At the rear of each of two table beds, one small part holds a drive shaft's bearing and also stops the table if it overruns. Heights are from the bed's floor.

- Bearing 10 x 26 x 8 mm, axis across the bed at height 17.5. The shaft's collar bears on its inner ring from the open side.
- Bed: flat floor with two M4 clearance holes, 15 mm in front of and behind the shaft's axis, screwed from below.
- Buffer: M4 stud 6 mm long, at height 44, facing the table.
- The right-hand bearing opens the opposite way from the left-hand one. One part number should serve both.
- Belt pull on the shaft about 150 N; the table's blow on the buffer about 500 N.
- The block stands in line with the guide rail, whose end is 29 mm ahead of the shaft's axis.
- 400 needed a year.

The buffer's blow sets the footprint. At 44 mm up, 500 N tips the block about its rear edge. With a 40 mm foot the far screw is 35 mm from that edge and sees 500 x 44 / 35 = 630 N, easy for an M4.

The block is 10 x 40 x 50 mm, milled from 6061-T6. The bearing seat is bored 0.02 mm under 26 and 8 mm deep, so the ring is pressed in flush. Behind it a 2 mm shoulder remains, opened to 23 mm so that it touches only the outer ring. A 0.5 mm lead-in starts the press.

Both narrow ends have an M4 thread at buffer height. Turned half round, the same block opens the other way and still offers a thread toward the table, so there is no left and right version.

The foot has two M4 threads 10 mm deep. Their drilled ends stay clear of the bearing's seat.

The part in build123d (millimetres):

```python
"""Bearing block."""

from build123d import *

DOWN = (0, 0, -1)
FRONT = (0, -1, 0)
BACK = (0, 1, 0)
RIGHT = (1, 0, 0)
CUT = Mode.SUBTRACT


def both(width, middle=0):
    return middle - width / 2, middle + width / 2


PITCH = {3: 0.5, 4: 0.7, 5: 0.8, 6: 1, 8: 1.25}  # ISO metric coarse
DRILL_POINT, LEAD_IN, PRESS = 0.3, 0.5, 0.02  # PRESS: seats of bearings and dowels, under size
B6000, B708, B688 = (10, 26, 8), (8, 22, 7), (8, 16, 5)  # ISO 15 bearings: bore, outside, width
SEAT_D = {B6000: B6000[1] - PRESS, B708: B708[1] - PRESS, B688: B688[1] - PRESS / 2}  # N7; M7 for the thin ring
Y_BUFFER_Z = 44
SHAFT_Z = 17.5
PILLOW_T, PILLOW_L, PILLOW_H, PILLOW_SCREWS = 10, 40, 50, both(30)


def block(x, y, z, mode=Mode.ADD):
    with Locations((sum(x) / 2, sum(y) / 2, sum(z) / 2)):
        Box(abs(x[1] - x[0]), abs(y[1] - y[0]), abs(z[1] - z[0]), mode=mode)


def disc(d, z, at=((0, 0),), mode=Mode.ADD):
    with Locations(*[(x, y, sum(z) / 2) for x, y in at]):
        Cylinder(d / 2, abs(z[1] - z[0]), mode=mode)


def taper(d, z, mode=Mode.ADD):
    with Locations((0, 0, sum(z) / 2)):
        Cone(d[0] / 2, d[1] / 2, z[1] - z[0], mode=mode)


def seats(points, way, place=Pos()):
    return [place * Plane(Vector(point), z_dir=way).location for point in points]


def bore(points, way, d, depth, lead=0, point=False):
    with Locations(*seats(points, way)):
        disc(d, (-depth, 0), mode=CUT)
        if lead:
            taper((d, d + 2 * lead), (-lead, 0), CUT)
        if point:
            taper((0, d), (-depth - DRILL_POINT * d, -depth), CUT)


def tapped(points, way, m, depth, blind=True):
    bore(points, way, m, depth)
    if blind:
        bore(points, way, round(m - PITCH[m] + 0.01, 1), depth + 2 * PITCH[m], point=True)


def bearing_seat(point, way, bearing, wall, depth=None):
    bore([point], way, bearing[1] - 3, wall)
    bore([point], way, SEAT_D[bearing], depth or bearing[2], LEAD_IN)


with BuildPart() as pillow:
    block(both(PILLOW_T), both(PILLOW_L), (0, PILLOW_H))
    bearing_seat((PILLOW_T / 2, 0, SHAFT_Z), RIGHT, B6000, PILLOW_T)
    tapped([(0, y, 0) for y in PILLOW_SCREWS], DOWN, 4, 10)
    for y, way in zip(both(PILLOW_L), (FRONT, BACK)):
        tapped([(0, y, Y_BUFFER_Z)], way, 4, 8)

result = pillow.part
```
